This pulley turns the outer drive tube of a robot wrist. A servo motor 160 mm away drives it 1:1 through an HTD belt, 512-8M-20. Peak torque is 9 N m, reversing, at up to 3,510 rpm.

The datum is the rear face of the 6908 bearing in front of the pulley. Its inner ring is 40 mm in the bore and 47 mm outside, and the part should butt on it. The belt runs from 6 to 26 mm behind that face. The tube's seat measures 40.01 mm and ends at 29 mm. It has a 5 × 3 × 16 key, sunk 1.9 mm, with its middle at 16 mm.

Two loose guide rims, 68 mm outside, 46.91 mm in the bore and 2 mm thick, are pressed on beside the belt. Keep them at least 2 mm off the bearing's housing, which is level with the datum. The belt channel is dry and 86 mm across. Plan for 400 a year.

The belt sets the tooth count: (512 − 2 × 160) / 8 = 24. At the pitch radius of 30.6 mm, 9 N m pulls with about 295 N. Aluminium 6061-T6 carries that easily and keeps the rotor light.

I turn the blank, mill the 24 grooves and broach the keyway. The toothed part is 59.75 mm across and 22 mm wide, which gives the belt 1 mm each side. Under the grooves 5 mm of metal remains above the keyway.

Both ends have a 47 mm hub for a rim. Separate rims leave the grooves open at both ends, so the cutter can run straight through. The rear hub is 2 mm long, as thick as its rim. The front one is 5 mm long, reaches the bearing's inner ring and holds its rim 3 mm off the housing.

The bore is 39.95 mm and is shrunk on, 0.06 mm tight. This removes play when the torque reverses, and the key backs it up.

The part in build123d (millimetres):

```python
"""A4 pulley. z = 0 is the rear end of the teeth; z points to the bearing, whose rear face (the datum) is at z = 27."""

import math
from collections import namedtuple
from build123d import *

def polar(radius, angle):
    return radius * math.cos(math.radians(angle)), radius * math.sin(math.radians(angle))


def block(x0, x1, y0, y1, z0, z1):
    return Solid.make_box(x1 - x0, y1 - y0, z1 - z0, Plane((x0, y0, z0)))


def turned(profile):
    """A half section of (diameter, z) points, revolved about z."""
    return Solid.revolve(Face(Wire.make_polygon([(d / 2, 0, z) for d, z in profile])), 360, Axis.Z)


LEAD_IN = 0.5
PRESS, SHRINK = 0.03, 0.05  # how far a bore is cut below the shaft's nominal size: up to 20 mm, and above


def stepped(start, steps, inward):
    """The (diameter, z) points of (diameter, end) steps; corners that stand out are chamfered."""
    points, c = [], LEAD_IN * inward
    for k, (d, end) in enumerate(steps):
        before, after = (steps[j][0] if 0 <= j < len(steps) else d - 9 * inward for j in (k - 1, k + 1))
        points += [(d - 2 * c, start), (d, start + LEAD_IN)] if (d - before) * inward > 4 else [(d, start)]
        points += [(d, end - LEAD_IN), (d - 2 * c, end)] if (d - after) * inward > 4 else [(d, end)]
        start = end
    return points


Round = namedtuple("Round", "outside bore")


def round_piece(start, outside, bore=()):
    return Round(stepped(start, outside, 1), stepped(start, bore, -1))


def revolved(piece):
    return turned([*piece.outside, *(piece.bore[::-1] or [(0, piece.outside[-1][1]), (0, piece.outside[0][1])])])


KEYS = {15: (5, 5, 3, 12), 19: (6, 6, 3.5, 20), 25: (6, 4, 2.5, 12), 32: (10, 8, 5, 45), 35: (6, 4, 2.5, 20), **dict.fromkeys((17, 30, 40), (5, 3, 1.9, 16))}


def keyway_top(shaft):
    return shaft / 2 + KEYS[shaft][1] - KEYS[shaft][2] + 0.3


def hub_keyway(shaft, z0, z1):
    return block(0, keyway_top(shaft), -KEYS[shaft][0] / 2, KEYS[shaft][0] / 2, z0, z1)


PULLEY_TEETH, PULLEY_D, PULLEY_WIDE = 24, 59.75, 22
GROOVE_DEEP, GROOVE_ROOT, GROOVE_FLARE, GROOVE_TIP = 3.5, 2.7, 11, 0.9  # HTD 8M: depth, root radius, flank angle, tip radius
RIM_SEAT = 47
RIM_THICK = 2
PULLEYS = {"A4 pulley": (40, RIM_THICK, RIM_THICK + 3, RIM_SEAT), "A5 pulley": (30, RIM_THICK, RIM_THICK, RIM_SEAT), "Motor pulley": (19, 17, 2, 40)}


def pulley_blank(name):
    bore, behind, ahead, hub = PULLEYS[name]
    return round_piece(-behind, [(hub, 0), (PULLEY_D, PULLEY_WIDE), (hub, PULLEY_WIDE + ahead)], [(bore - (SHRINK if bore > 20 else PRESS), PULLEY_WIDE + ahead)])


def groove_wall():
    """One groove on +x, anticlockwise from rim to rim: tip radius, flank, root, flank, tip radius."""
    rim, along, across = PULLEY_D / 2, Vector(polar(1, GROOVE_FLARE)), Vector(polar(1, GROOVE_FLARE + 90))
    foot = Vector(rim - GROOVE_DEEP + GROOVE_ROOT, 0) + across * GROOVE_ROOT
    aside = foot.dot(across) + GROOVE_TIP
    tip = across * aside + along * math.sqrt((rim - GROOVE_TIP) ** 2 - aside ** 2)
    left = [tip.normalized() * rim, tip + (tip.normalized() - across).normalized() * GROOVE_TIP, tip - across * GROOVE_TIP, foot]
    right = [Vector(at.X, -at.Y) for at in left[::-1]]
    return [Edge.make_three_point_arc(*left[:3]), Edge.make_line(*left[2:]), Edge.make_three_point_arc(foot, (rim - GROOVE_DEEP, 0), right[0]),
            Edge.make_line(*right[:2]), Edge.make_three_point_arc(*right[1:])]


name = "A4 pulley"

wall = groove_wall()
groove = Face(Wire([*wall, Edge.make_three_point_arc(wall[-1] @ 1, (PULLEY_D / 2 + 2, 0), wall[0] @ 0)]))
with BuildPart() as pulley:
    add(revolved(pulley_blank(name)))
    with BuildSketch():
        with PolarLocations(0, PULLEY_TEETH):
            add(groove)
    extrude(amount=PULLEY_WIDE, mode=Mode.SUBTRACT)
    add(hub_keyway(PULLEYS[name][0], -40, 40), mode=Mode.SUBTRACT)

result = pulley.part
```
